Each of the rabbit's blue sneakers gets a white toe, a piece of its own, so 400,000 a year. Use the ankle's centre as y = 0, with the toe at negative y, and heights from the floor.

It stands on the sole's rim at height 8.5. The rim is about 1.6 mm wide; its inner edge is some 20 mm from the centre line at y −23 and closes round the toe at y −45.5. Behind it is the blue upper's front wall at y −23, 39.6 mm wide and rising to height 29; a notch low in the middle of that wall leaves room for a moulding stub. The sole holds it from below with a 2.3 × 8 screw at y −31, whose tube seats a 4.6 mm post at height 16. The shoe slides on tables and gets dropped. No tool marks on the visible front, please.

A white toe on a blue shoe is cheapest as a separate ABS moulding, since it avoids masking and paint. The cap is a hollow dome with 1.4 mm walls, open at the bottom so that a plain core fills it.

It is 42.4 mm wide at the back and rounds off at y −46.5. Its edge overlaps the sole's rim by about 1 mm, so it stands on the rim and does not drop inside. The back is closed by a flat wall 0.8 mm taller than the upper, which hides the joint. The two walls lean apart by 0.6° of draft each, so the gap between them grows from about 0.2 mm at the cap's base to 0.6 mm at the upper's top.

One 4.6 mm boss hangs from the roof and ends 7.5 mm above the base, where the sole's tube meets it. The gate is on the back wall, opposite the notch, so its stub never shows.

CAD program (build123d, mm):

```python
"""Toe cap. z = 0 is its base, 8.5 mm above the floor."""

import math
from bisect import bisect
from functools import cache
from itertools import accumulate
from build123d import *

WALL = 1.6
DRAFT = 1
DEEP_DRAFT = 0.6
PILOT_D = 1.85
BOSS_D = 4.6
LEAD_IN = 0.3
TOE_CAP = ((-23.1, 21.2, 21.3, 0, 2.45), (-32, 20.4, 19, 0, 2.35), (-41.5, 14.4, 12, 0, 2.2))
TOE = (0, -46.5)
WELT_TOE = 8.5
SHOE_WALL = 1.4
SHOE_SCREWS = ((-12, 0, 23), (12, 0, 23), (0, -31, 16))  # place and height of the joint


def lean(length, angle=DRAFT):
    return abs(length) * math.tan(math.radians(angle))


def block(x0, x1, y0, y1, z0, z1):
    return Solid.make_box(abs(x1 - x0), abs(y1 - y0), abs(z1 - z0), Plane((min(x0, x1), min(y0, y1), min(z0, z1))))


def slab(side, level=0):
    """All that lies on one side of a parting plane."""
    return block(-150, 150, -150, 300, level, level + side * 80)


def peg(at, z0, z1, d, draft=0.0):
    """A round along Z, d across at z0, that widens toward z1 by its draft."""
    plane, length = Plane((*at[:2], z0), z_dir=(0, 0, z1 - z0)), abs(z1 - z0)
    return Solid.make_cone(d / 2, d / 2 + lean(length, draft), length, plane) if draft else Solid.make_cylinder(d / 2, length, plane)


def mouth(at, z, way, d):
    """The lead-in chamfer of a hole that starts at z and runs along way."""
    return peg(at, z + way * LEAD_IN, z - way * LEAD_IN, d, 45)


@cache
def arch(fullness):
    """13 evenly spaced points (across, up) of a unit arch: 2 is an ellipse, 4 is nearly square."""
    fine = [(math.copysign(abs(math.cos(t)) ** (2 / fullness), math.cos(t)), abs(math.sin(t)) ** (2 / fullness)) for t in (k * math.pi / 600 for k in range(601))]
    run = [0, *accumulate(math.dist(a, b) for a, b in zip(fine, fine[1:]))]
    spots = [(bisect(run, s := run[-1] * k / 12) - 1, s) for k in range(1, 12)]
    return [(1, 0), *(tuple(a + (b - a) * (s - run[i]) / (run[i + 1] - run[i]) for a, b in zip(fine[i], fine[i + 1])) for i, s in spots), (-1, 0)]


def arch_wire(left, right, top, fullness):
    """A drafted arch from left over top to right, closed along the parting plane."""
    middle, half = (left + right) / 2, (left - right) / 2
    rise, unit = top - middle, arch(round(fullness, 3))
    slope = min(lean(rise.length, 1.5) / half.length, 0.2)
    points = [middle + half * (a * (1 - slope * b)) + rise * b for a, b in unit]
    ways = [(rise * way - half * slope) * unit[1][1] for way in (1, -1)]
    return Wire([Edge.make_spline(points, ways, parameters=list(range(13)), scale=False), Edge.make_line(right, left)])


def on_side(value, side):
    return value[side < 0] if isinstance(value, tuple) else value


@cache
def skin(rows, side, wall=0.0, tip=None, ends=(0, 0)):
    """Half of a sculpted body on one side of its parting plane, wall inside its surface; an inner one reaches just past that plane.
    tip closes the last row round; ends move the first and the last face inward, or outward if negative."""
    if not isinstance(rows[0][0], tuple):
        way = math.copysign(1, rows[1][0] - rows[0][0])
        rows = [((-way * r[1], r[0]), (way * r[1], r[0]), *r[2:]) for r in rows]
    normal, full = Vector(0, 0, 1), [on_side(r[4], side) for r in rows]
    left, right = ([Vector(*r[k]) for r in rows] for k in (0, 1))
    top = [(a + b) / 2 + normal * side * on_side(r[2:4], side) for a, b, r in zip(left, right, rows)]
    rails = [left, right, top]
    if tip:
        rails = [rail + [Vector(*tip)] + back[::-1] for rail, back in zip(rails, (right, left, [Vector(p.X, p.Y, -p.Z) for p in top]))]
    run = [0, *accumulate(sum((rail[k + 1] - rail[k]).length for rail in rails) / 3 for k in range(len(rails[0]) - 1))]
    curves = [Edge.make_spline(rail, parameters=run).geom_adaptor() for rail in rails]
    length, count, sections = run[len(rows)] - 0.6 if tip else run[-1], 16 if tip else 10, []
    for k in range(count + 1):
        s = length * k / count
        points, ways = [Vector(c.Value(s)) for c in curves], [Vector(c.DN(s, 1)).normalized() for c in curves]
        across = (points[0] - points[1]).normalized()
        inward = [ways[0].cross(normal), normal.cross(ways[1]), across.cross(ways[2]).normalized() * side]
        moved = [p + n * wall for p, n in zip(points, inward)]
        if k == 0 or k == count and not tip:
            along, inset = across.cross(normal), ends[0] if k == 0 else -ends[1]
            moved = [m + w * ((inset - (m - p).dot(along)) / w.dot(along)) for p, m, w in zip(points, moved, ways)]
            moved[2] += ways[2] * (lean(moved[2].Z, DEEP_DRAFT) / ways[2].dot(along) * (-1 if k else 1))
        if wall > 0:
            moved[:2] = [m - normal * side * 0.3 for m in moved[:2]]
        i = min(bisect(run, s), len(full) - 1)
        share = min((s - run[i - 1]) / (run[i] - run[i - 1]), 1)
        sections.append(arch_wire(*moved, full[i - 1] + (full[i] - full[i - 1]) * share))
    return Solid.make_loft(sections)


def within(features, body, side):
    """Ribs and bosses, trimmed where they run into the wall of a half shell."""
    outside = slab(side) - body
    return [feature - outside for feature in features]


def pilot(at, tip, way, depth, d=PILOT_D):
    return [peg(at, tip - way * 0.1, tip + way * depth, d, -DEEP_DRAFT), mouth(at, tip, way, d)]


def boss(at, tip, way, length=30, bore=PILOT_D):
    """A screw boss that stands from its wall against way, and ends at tip."""
    return peg(at, tip, tip + way * length, BOSS_D, DEEP_DRAFT).cut(*pilot(at, tip, way, length + 1, bore))


def toe_cap(wall=0.0):
    return skin(TOE_CAP, 1, wall, TOE, (wall, 0))


at = SHOE_SCREWS[2]
with BuildPart() as cap:
    add(toe_cap())
    add(toe_cap(SHOE_WALL), mode=Mode.SUBTRACT)
    add(within([boss(at, at[2] - WELT_TOE, 1)], toe_cap(WALL / 2), 1))

result = cap.part
```
